The picking finger of a shelf robot is a flat aluminium plate with a suction cup below it. Bare, its edges would snag bags and boxes in the tray. Cover it with two equal halves, one on each face; please design that half.

Datum: middle of the plate's top edge, z down. The plate is 12 mm thick, 52 mm wide down to z = 62, then tapers to 22 mm at z = 110. A window of 26 mm width lies between z = 34 and 70. You may put holes through the plate elsewhere. On top sits a cap of 64 x 46 mm. A 9 mm stem leaves the plate's lower end in the middle, for a cup 30 mm across.

Stay within 55 mm of the axis and above z = 120. The half bears only light knocks, but every gram counts on the arm. 100 a year.

The shape is hollow, rounded in outline and light, and 100 a year don't justify a mould, so each half is sintered in PA12 with 2 mm walls. It is open toward the plate.

At the top it is 64 mm wide and ends 23 mm from the axis, flush with the cap. Lower down it swells to nearly 35 mm from the plate's middle plane. Toward the cup it narrows, because there it dips between goods. It ends at z = 114, and a 12 mm opening between the two halves lets the 9 mm stem through.

Two pegs, 4.7 mm thick, reach 8 mm into the plate at z = 22 and 82, above and below the window. They enter 5 mm holes and place the half while its glue sets. Inside, 11 mm bosses support them.

The pegs sit 5 mm off centre. Turned round, the second half has its pegs on the other side, so they don't collide in the plate.

The side walls stand 4 to 8 mm outside the plate's edges. If they stopped level with its face, a 12 mm slot down each side, open into the hollow, would snag bags and boxes. So they run on by 5.7 mm, from the top down and round the bottom to 6 mm from the middle, and only 0.6 mm is left between the two halves, also where they dip between goods. That adds 3 g to each half, and the walls stay at least 0.9 mm clear of the plate if its lower corners are rounded by 3 mm, and 0.2 mm if they are sharp. Sharp edges where the outer face meets the sides and the bottom would snag too, so they are rounded by 2 mm, which the walls allow.

CAD program (build123d, mm):

```python
"""Finger shell. The origin is the brief's datum, but z points up here, so depths are negative; y = 0 is the plate's middle plane."""

import math
from build123d import *

LEAD_IN = 0.5
FINGER_W = 68
FINGER_L = 114
SPINE = 12
SHELL_GAP = 0.3  # from the side walls to the middle plane
PLATE_ROOM = 54
STEM_ROOM = 12
EDGE_R = 2
UP = (0, 0, 1)
AFT = (0, 1, 0)
CUT = Mode.SUBTRACT


def sin(angle):
    return math.sin(math.radians(angle))


def tan(angle):
    return math.tan(math.radians(angle))


def facing(at, z, x=None):
    return Plane(origin=at, x_dir=x, z_dir=z).location


def both(half):
    """The whole of an outline that is symmetric about its second axis."""
    return [*half, *((-p[0], *p[1:]) for p in reversed(half) if p[0])]


def outline(points, plane=Plane.XY):
    """A sketch through corners (u, v) or (u, v, radius)."""
    corners = []
    for before, here, after in zip([points[-1], *points], points, [*points[1:], points[0]]):
        p = Vector(here[:2])
        a, b = (Vector(before[:2]) - p).normalized(), (Vector(after[:2]) - p).normalized()
        half = a.get_angle(b) / 2
        r = here[2] if len(here) > 2 else 0
        corners.append((p + a * (r / tan(half)), p + (a + b).normalized() * (r / sin(half) - r), p + b * (r / tan(half))) if r else (p,))
    with BuildSketch(plane) as sketch:
        with BuildLine():
            for corner, following in zip(corners, [*corners[1:], corners[0]]):
                if len(corner) > 1:
                    ThreePointArc(*corner)
                if (following[0] - corner[-1]).length > 1e-6:
                    Line(corner[-1], following[0])
        make_face()
    return sketch.sketch


def prism(points, start, end, axis="z", mode=Mode.ADD):
    """Extrudes an outline in (x, y), (y, z) or (x, z) from start to end along the remaining axis."""
    plane, direction = {"z": (Plane.XY.offset(start), UP), "x": (Plane.YZ.offset(start), (1, 0, 0)), "y": (Plane.XZ.offset(-start), AFT)}[axis]
    extrude(outline(points, plane), end - start, dir=direction, mode=mode)


def rod(d, z0, z1, at=Location(), mode=Mode.ADD):
    with Locations(at * Pos(0, 0, (z0 + z1) / 2)):
        Cylinder(d / 2, abs(z1 - z0), mode=mode)


def chamfered(profile):
    """A turned profile (r, z) or (r, z, chamfer) as plain corners."""
    out = []
    for before, here, after in zip([profile[-1], *profile], profile, [*profile[1:], profile[0]]):
        p = Vector(here[:2])
        out += [tuple(p + (Vector(q[:2]) - p).normalized() * here[2])[:2] for q in (before, after)] if len(here) > 2 else [here]
    return out


def spun(profile, at=Location(), mode=Mode.ADD):
    """Revolves an outline (r, z) or (r, z, radius) about the z axis of a frame."""
    revolve(at * outline(profile, Plane.XZ), Axis(at), mode=mode)


def turned(profile, at=Location(), mode=Mode.ADD):
    spun(chamfered(profile), at, mode)


def finger_body(wall):
    half = FINGER_W / 2 - wall
    with BuildPart() as part:
        prism(both([(half - 2, -wall), (half + 2, -60, 24 - wall), (half - 17, wall - FINGER_L, 18 - wall)]), SHELL_GAP, 40, "y")
        prism([(0, 1), (23 - wall, 1), (23 - wall, -26 - 0.7 * wall, 3 + wall), (35 - wall, -31 - 0.7 * wall, 5 - wall), (25 - wall, -FINGER_L - 1), (0, -FINGER_L - 1)],
              -FINGER_W, FINGER_W, "x", Mode.INTERSECT)
    return part.part


SHELL_PEGS, SHELL_PEG_D = [(5, -22), (5, -82)], 4.7

with BuildPart() as part:
    add(finger_body(0))
    # Round the outer face's rim at the sides and the bottom; the edges over 50 long run across the face
    fillet([e for e in part.edges() if min(v.Y for v in e.vertices()) > SPINE and e.length < 50], EDGE_R)
    with BuildPart(mode=CUT):
        add(finger_body(2))
        for x, z in SHELL_PEGS:
            rod(11, SPINE / 2, 40, facing((x, 0, z), AFT), CUT)
    # Beside the plate, the top wall makes room for it and the bottom wall for the stem
    for width, high, low in ((PLATE_ROOM, 1, -3), (STEM_ROOM, 4 - FINGER_L, -FINGER_L - 1)):
        prism(both([(width / 2, high), (width / 2, low)]), 0, SPINE / 2, "y", CUT)
    for x, z in SHELL_PEGS:
        turned([(0, -2), (SHELL_PEG_D / 2, -2, LEAD_IN), (SHELL_PEG_D / 2, SPINE), (0, SPINE)], facing((x, 0, z), AFT))

result = part.part
```
